To tighten a cuff on a forearm, the user turns this part, and it has to slip before the cuff gets too tight. It turns on a 14 mm post that stands 4.3 mm above a spool's hub, with a 19 mm disc fixed on the post's top. Three 3 mm balls in the hub, 120° apart on an 11 mm radius, press up with 9 N each. They must drive the spool up to 0.3 N m and then click past, in steps of 30°. That should take about 4 N from the hand. A 44 mm washer lies round the hub, level with it. The handle is a roller on a 4 mm sleeve, held by an M3 screw that reaches 4.5 mm below the top face. Somebody may also press down on the handle with 20 N. A knob of 40 mm turns just above. 30 a year.

Slip torque over hand force sets the arm: 0.3 / 4 = 75 mm, so the handle sits at 76 mm. The balls seat in twelve conical dimples, 1 mm deep with 35° flanks. Counting some friction, they slip at about 27 N x 11 mm x tan 45° = 0.3 N m.

The plate is 4 mm thick, which fills the post's height less 0.3 mm. The hub is 44 mm across, as wide as the washer that steadies it. The arm is still 38 mm wide 27 mm out, then narrows to the handle. There 20 N on the handle gives 980 N mm, about 10 MPa.

The handle's insert needs more depth than the plate has, so a 2.5 mm boss stands under it. It is a PETG print, lying on its top face, in 0.1 mm layers for the dimples.

CAD program (build123d, mm):

```python
"""Crank. The arm points along +y, and the top of the spool's hub lies at z = 28."""

import math
from build123d import *

DOWN = (Align.CENTER, Align.CENTER, Align.MAX)
CUT = Mode.SUBTRACT
INSERT_D = 4
PLAY = 0.3
LEAD_IN = 0.4
HOUSING_TOP = 26
WASHER_T = 2
POST_D = 14
CRANK_Z = HOUSING_TOP + WASHER_T + PLAY
CRANK_T = 4
CRANK_HUB_R = 22
CRANK_R = 76
CRANK_TOP = CRANK_Z + CRANK_T
CRANK_SIDE, CRANK_TIP_R = [(20.4, 8), (19, 27), (16.2, 43), (12, 58.5), (8.6, 68.5)], 5.4
DIMPLE_DEPTH = 1
DIMPLE_SLOPE = 35
CLUTCH_R = 11
CLUTCH_DIMPLES = 12
FLIP = Rot(180, 0, 0)


def polar(r, angle):
    return r * math.cos(math.radians(angle)), r * math.sin(math.radians(angle))


def bore(d, depth, lead=LEAD_IN):
    """The room of a hole that goes down from z = 0, with a lead-in at its mouth."""
    with BuildPart(mode=Mode.PRIVATE) as hole:
        with BuildSketch(Plane.XZ):
            Polygon((0, 0), (0, -depth), (d / 2, -depth), (d / 2, -lead), (d / 2 + lead, 0), align=None)
        revolve(axis=Axis.Z)
    return hole.part


def dimple():
    """The room of a ball's seat in a face at z = 0."""
    with BuildPart(mode=Mode.PRIVATE) as seat:
        Cone(0, DIMPLE_DEPTH / math.tan(math.radians(DIMPLE_SLOPE)), DIMPLE_DEPTH, align=DOWN)
    return seat.part


with BuildPart() as crank:
    with BuildSketch(Plane.XY.offset(CRANK_Z)):
        x, y = polar(CRANK_TIP_R, 20)
        with BuildLine():
            for side in (-1, 1):
                Spline(*[(side * u, v) for u, v in (*CRANK_SIDE, (x, CRANK_R + y))])
            ThreePointArc((x, CRANK_R + y), (0, CRANK_R + CRANK_TIP_R), (-x, CRANK_R + y))
            Line((-CRANK_SIDE[0][0], CRANK_SIDE[0][1]), CRANK_SIDE[0])
        make_face()
        Circle(CRANK_HUB_R)
    extrude(amount=CRANK_T)
    with Locations(Pos(0, 0, CRANK_Z) * FLIP):  # it turns on the spool's post, and drives it by the balls in these dimples
        add(bore(POST_D + PLAY, CRANK_T), mode=CUT)
        with PolarLocations(CLUTCH_R, CLUTCH_DIMPLES):
            add(dimple(), mode=CUT)
    with Locations((0, CRANK_R, CRANK_Z)):  # boss under the handle
        Cone(3.6, CRANK_TIP_R - 0.4, 2.5, align=DOWN)
    with Locations((0, CRANK_R, CRANK_TOP)):
        add(bore(INSERT_D, CRANK_T + 1.5, 0.2), mode=CUT)

result = crank.part
```
